- Closes the back of a dry hull at 50 m of water (0.49 MPa outside) and carries the caster and the tether's anchor. 150 a year.
- Heights are above the floor, other distances aft of the joint.
- Joint: front shell 138 wide, from 99 to 220 high, its mouth 7 inside the outline and 8 deep. M5 threads at ±67.5, height 208, and ±40, height 96.
- Caster: vertical axis 133 aft, in two flanged bushes 17 outside and 12 long, on faces 182.5 and 208 high. Its wheel, 166 across with its axle 82.5 high, trails by 29 and swings right round.
- Tail anchor: bolts on 161 aft with two M5 screws at ±18, height 192. The tether pulls it aft with 900 N at height 236, 29.5 to the right of the centre plane.
- Seven M16 x 1.5 cable sockets, 19 across flats, each reached by a box spanner, and one M10 x 1.5 relief valve.

The shape is a closed, tapering bowl with bosses all over it, so at this volume I sand cast it in A356 round one core, have it heat-treated to T6, and then mill only the faces, seats and threads. Walls are 5 mm. At 50 m they see 79 MPa, against a yield of 165 in T6 but only about 80 as cast, so the heat treatment can't be left out.

Apart from small pockets for the sockets' leads, the dry room ends 68 aft of the joint. The caster's bore lies beyond it, in solid metal, so the bushes run wet and need no seal. An arch of 99 radius clears the swinging wheel. The shelf that holds the tail anchor is 15.5 thick and 82 wide; 900 N acting 46 above its middle and 29.5 to one side stresses it to about 15 MPa (12.5 and 1.5 from bending, 0.7 from the pull itself).

Five sockets share a face that looks aft and 14 degrees up, and two stand upright. On the shared face the middle one sits 16 higher, which keeps neighbours 24 apart; a spanner up to 26 across then passes the next hexagon's corners. A spigot 3 long centres the joint, and an O-ring groove 2.5 wide and 1.5 deep runs outside it.

The part in build123d (millimetres):

```python
"""Rear shell.

x points to the left, y aft and z up; the origin lies on the floor, 92 ahead of the joint.
"""

import functools
import math
from build123d import *

PITCH = {2: 0.4, 2.5: 0.45, 3: 0.5, 4: 0.7, 5: 0.8, 6: 1, 8: 1.25, 10: 1.5, 12: 1.5, 16: 1.5, 48: 1.5}
TAP_DRILL = {2: 1.6, 2.5: 2.05, 3: 2.5, 4: 3.3, 5: 4.2, 6: 5, 8: 6.8, 10: 8.5, 12: 10.5, 16: 14.5, 48: 46.5}
CLEAR = {2: 2.3, 2.5: 2.8, 3: 3.4, 4: 4.5, 5: 5.5, 6: 6.6, 8: 9}
GROOVE_W = 2
BIG_GROOVE_W = 2.5
BIG_GROOVE_D = 1.5
LEAD = 0.5
HULL_HALF, HULL_WALL = 69, 5
CORNER_R, CROWN_R = 22, 177
WAIST_Z, BILGE_Z = 190.7, 128.3  # centres of the section's upper and lower corners
SIDE_LEAN = 1.3  # the sides draw in by this toward the bilge
BLEND = 4
JOINT_Y = 92
LIP = 7
SPIGOT_L, SPIGOT_IN, SEAL_IN = 3, 10, 3.6
LUGS, LUG_R = [(67.5, 208), (40, 96)], 7
REAR_LUG_L = 9
TAPER_Y, TAPER_R, TAIL_Y = 137, 254, 253
ARCH_Y, ARCH_R, TAIL_Z0, TAIL_Z1 = 205, 99, 182.5, 198
ROOM_END = 160
PORT_Y, PORT_Z, PORT_LEAN, PORT_R, PORT_SINK = 180, 213, 14, 12, 1.5
PORT_SPOTS = [(42, 0), (18, 0), (0, 16), (-18, 0), (-42, 0)]  # across, and up their common face; 24 apart for a box spanner
UPRIGHT_PORT = (24, 128, 225)
VALVE_AT, VALVE_THREAD, VALVE_BOSS_R = (-44, 112, 220), 10, 9.5  # relief valve, and port for the vacuum test
SWIVEL_Y = 225
SWIVEL_Z = 208
SWIVEL_BOSS_R = 17.5
SWIVEL_SEAT = 17
TAIL_SCREWS = (18, 192)
SIDES = (1, -1)
SUB = Mode.SUBTRACT
BASE = (Align.CENTER, Align.CENTER, Align.MIN)
FLIP = Rot(180, 0, 0)


def polar(r, angle, at=(0, 0)):
    return at[0] + r * math.cos(math.radians(angle)), at[1] + r * math.sin(math.radians(angle))


def facing(at, way, x_dir=None):
    """The place at a point whose z looks along way."""
    return Location(Plane(origin=at, x_dir=x_dir, z_dir=way))


def across(side, x, y, z):
    """A place x from the centre plane on that side, looking outward."""
    return facing((side * x, y, z), (side, 0, 0), (0, side, 0))


def up(z):
    return Pos(0, 0, z)


SWIVEL = Pos(0, SWIVEL_Y, 0)
SWIVEL_SEATS = [SWIVEL * up(TAIL_Z0) * FLIP, SWIVEL * up(SWIVEL_Z)]
JOINT = facing((0, JOINT_Y, 0), (0, -1, 0), (1, 0, 0))
PORT_FACE = Pos(0, PORT_Y, PORT_Z) * Rot(PORT_LEAN - 90, 0, 0)
LEANING_PORTS = [PORT_FACE * Pos(x, -rise, 0) for x, rise in PORT_SPOTS]
UPRIGHT_PORTS = [Pos(s * UPRIGHT_PORT[0], *UPRIGHT_PORT[1:]) for s in SIDES]
VALVE = Pos(*VALVE_AT)


def turned(*points):
    """Half a section through (radius, z), to be revolved about Z."""
    return Plane.XZ * Face(Wire.make_polygon([Vector(r, z) for r, z in points]))


def outline(*corners):
    """A polygon through (x, y), or (x, y, radius) where a corner is rounded."""
    with BuildSketch(mode=Mode.PRIVATE) as sketch:
        Polygon(*[c[:2] for c in corners], align=None)
        for x, y, r in (c for c in corners if len(c) > 2):
            fillet(sketch.vertices().sort_by_distance((x, y, 0))[0], r)
    face = sketch.face()
    return face if face.normal_at().Z > 0 else -face


def wrap(*circles):
    """The outline of a band drawn anticlockwise round circles (x, y, radius)."""
    pairs = list(zip(circles, circles[1:] + circles[:1]))
    normals = [math.degrees(math.atan2(b[1] - a[1], b[0] - a[0]) - math.acos((a[2] - b[2]) / math.dist(a[:2], b[:2]))) for a, b in pairs]
    edges = []
    for k, (a, b) in enumerate(pairs):
        start, end = normals[k - 1], normals[k - 1] + (normals[k] - normals[k - 1]) % 360
        edges.append(Edge.make_three_point_arc(*(polar(a[2], t, a) for t in (start, (start + end) / 2, end))))
        edges.append(Edge.make_line(polar(a[2], end, a), polar(b[2], end, b)))
    return Face(Wire(edges))


def track(path, width=GROOVE_W):
    """An O-ring groove's outline; path(d) is its centre line moved outward by d."""
    return Face(path(width / 2).outer_wire(), [path(-width / 2).outer_wire()])


def between(face, z0, z1, place=Location(), mode=Mode.ADD):
    """Extrudes a flat outline from z0 to z1 of a place."""
    return extrude(place * up(z0) * face, amount=z1 - z0, dir=Plane(place).z_dir, mode=mode)


def rod(d, z0, z1, mode=Mode.ADD):
    with Locations(up(z0)):
        Cylinder(d / 2, z1 - z0, align=BASE, mode=mode)


def block(x0, x1, y0, y1, z0, z1, mode=Mode.ADD):
    with Locations(((x0 + x1) / 2, (y0 + y1) / 2, (z0 + z1) / 2)):
        Box(abs(x1 - x0), abs(y1 - y0), abs(z1 - z0), mode=mode)


def drill(places, *points):
    add([place * Solid.revolve(turned(*points), 360, Axis.Z) for place in places], mode=SUB)


def hole(places, d, depth):
    drill(places, (0, 0), (d / 2, 0), (d / 2, -depth), (0, -depth))


def tapped(places, m, depth):
    """A blind thread; the tap drill goes two pitches further."""
    r, floor = TAP_DRILL[m] / 2, -depth - 2 * PITCH[m]
    drill(places, (0, 0), (m / 2, 0), (m / 2, -depth), (r, -depth), (r, floor), (0, floor - r * math.tan(math.radians(20))))


def lead_in(places, d, size=LEAD):
    drill(places, (0, 0), (d / 2 + size, 0), (d / 2, -size), (0, -size))


def hull_section(half=HULL_HALF, inset=0):
    """The hull across its length: crowned top and bottom, four round corners."""
    r, big, lean = CORNER_R - inset, CROWN_R - inset, -math.degrees(math.atan(SIDE_LEAN / (WAIST_Z - BILGE_Z)))
    top, low = (half - CORNER_R, WAIST_Z), (half - CORNER_R - SIDE_LEAN, BILGE_Z)
    a, b = (math.degrees(math.acos(c[0] / (big - r))) for c in (top, low))
    crown, keel = (0, polar(r - big, a, top)[1] + big), (0, polar(r - big, -b, low)[1] - big)
    upper, lower = [polar(r, t, top) for t in (lean, (lean + a) / 2, a)], [polar(r, t, low) for t in (-b, (lean - b) / 2, lean)]
    other = lambda points: [(-x, z) for x, z in reversed(points)]
    arc = Edge.make_three_point_arc
    return Face(Wire([Edge.make_line(lower[2], upper[0]), arc(*upper), arc(upper[2], crown, other(upper)[0]), arc(*other(upper)),
                      Edge.make_line(other(upper)[2], other(lower)[0]), arc(*other(lower)), arc(other(lower)[2], keel, lower[0]), arc(*lower)]))


def main_seal_path(d=0):
    return hull_section(inset=SEAL_IN - d)


def lugs(z0, z1):
    """The four bolt lugs at the joint, each tied back into the wall."""
    for s in SIDES:
        for (x, z), (dx, dz) in zip(LUGS, ((-11, -3), (-3, 14))):
            between(wrap((s * x, z, LUG_R), (s * (x + dx), z + dz, LUG_R + 2)), z0, z1, JOINT)


def lug_places(y):
    return [facing((s * x, y, z), (0, 1, 0)) for x, z in LUGS for s in SIDES]


def tapering(inset, y1):
    """The rear shell's body, narrowing toward the tail."""
    ys = [JOINT_Y + (TAIL_Y + 3 - JOINT_Y) * k / 7 for k in range(8)]
    half = lambda y: HULL_HALF - TAPER_R + math.sqrt(TAPER_R**2 - max(y - TAPER_Y, 0) ** 2)
    with BuildPart() as body:
        loft([JOINT * up(JOINT_Y - y) * hull_section(half(y), inset) for y in ys])
        split(bisect_by=Plane.XZ.offset(-y1), keep=Keep.TOP)
        with Locations(across(1, 0, ARCH_Y, TAIL_Z0 - ARCH_R)):  # arch over the caster
            rod(2 * (ARCH_R + inset), -100, 100, SUB)
        block(-100, 100, ARCH_Y, TAIL_Y + 10, 0, TAIL_Z0 + inset, SUB)
    return body.part


@functools.cache
def rear_skin():
    with BuildPart() as skin:
        add(tapering(0, TAIL_Y))
        arch = skin.faces().filter_by(GeomType.CYLINDER) + skin.faces().filter_by(Axis.Z)
        fillet([e for e in arch.edges() if e.bounding_box().size.Y > 0.5], BLEND)
        for port, (_, rise) in zip(LEANING_PORTS, PORT_SPOTS):
            between(wrap((0, 0, PORT_R), (0, 14 + rise, PORT_R + 1)), -52 - 1.6 * rise, PORT_SINK + 1, port)
        _, y, z = (PORT_FACE * up(PORT_SINK)).position
        step, foot = polar(70, 90 + PORT_LEAN, (y, z)), (y + (z - TAIL_Z1) * math.tan(math.radians(PORT_LEAN)), TAIL_Z1)
        between(outline((foot[0], foot[1], 3), (TAIL_Y + 10, TAIL_Z1), (TAIL_Y + 10, step[1]), (step[0], step[1])), -100, 100, across(1, 0, 0, 0), SUB)
        lugs(-REAR_LUG_L, 0)
        with Locations([port * up(-12) for port in UPRIGHT_PORTS]):
            Cone(13.6, 12.4, 12, align=BASE)
        with Locations(VALVE * up(-12)):
            Cone(VALVE_BOSS_R + 1, VALVE_BOSS_R, 12, align=BASE)
        revolve(SWIVEL * turned((0, TAIL_Z1 - 1), (26, TAIL_Z1 - 1), (SWIVEL_BOSS_R + 0.2, SWIVEL_Z - 2), (SWIVEL_BOSS_R, SWIVEL_Z), (0, SWIVEL_Z)), Axis((0, SWIVEL_Y, 0), (0, 0, 1)))
        between(outline((-3.5, TAIL_Z1 - 1), (3.5, TAIL_Z1 - 1), (2.5, 207), (-2.5, 207)), JOINT_Y - TAIL_Y, JOINT_Y - SWIVEL_Y - 12, JOINT)
        between(hull_section(inset=LIP + 0.1), 0, SPIGOT_L, JOINT)
    return skin.part


@functools.cache
def rear_room():
    """The dry room of the rear shell."""
    with BuildPart() as room:
        add(tapering(HULL_WALL, ROOM_END))
        fillet(room.faces().filter_by(GeomType.CYLINDER).edges().filter_by(lambda e: e.bounding_box().size.Y > 0.5), 3)
        block(-100, 100, 0, JOINT_Y + 6, 0, 250, SUB)
        between(hull_section(inset=SPIGOT_IN), -6, SPIGOT_L + 1, JOINT)
        for port, (_, rise) in zip(LEANING_PORTS[::2], PORT_SPOTS[::2]):  # room for the sockets' leads
            between(wrap((0, 0, 6.5), (0, 10 + rise, 7)), -48 - 1.6 * rise, -17.5, port)
    return room.part


@functools.cache
def make_rear_shell():
    with BuildPart() as shell:
        add(rear_skin())
        add(rear_room(), mode=SUB)
        between(track(main_seal_path, BIG_GROOVE_W), -BIG_GROOVE_D, 0, JOINT, SUB)
        hole(lug_places(JOINT_Y + REAR_LUG_L), CLEAR[5], REAR_LUG_L)
        hole(UPRIGHT_PORTS, 16, 15)  # M16 x 1.5 for the sockets
        hole([port * up(5) for port in LEANING_PORTS], 2 * PORT_R + 1, 5)  # spot faces
        tapped(LEANING_PORTS, 16, 13)
        hole(LEANING_PORTS, 10, 24)  # way for the leads
        hole([VALVE], VALVE_THREAD, 15)
        hole(SWIVEL_SEATS[:1], SWIVEL_SEAT, SWIVEL_Z - TAIL_Z0)
        lead_in(SWIVEL_SEATS, SWIVEL_SEAT)
        tapped([facing((s * TAIL_SCREWS[0], TAIL_Y, TAIL_SCREWS[1]), (0, 1, 0)) for s in SIDES], 5, 10)
    return shell.part


result = make_rear_shell()
```
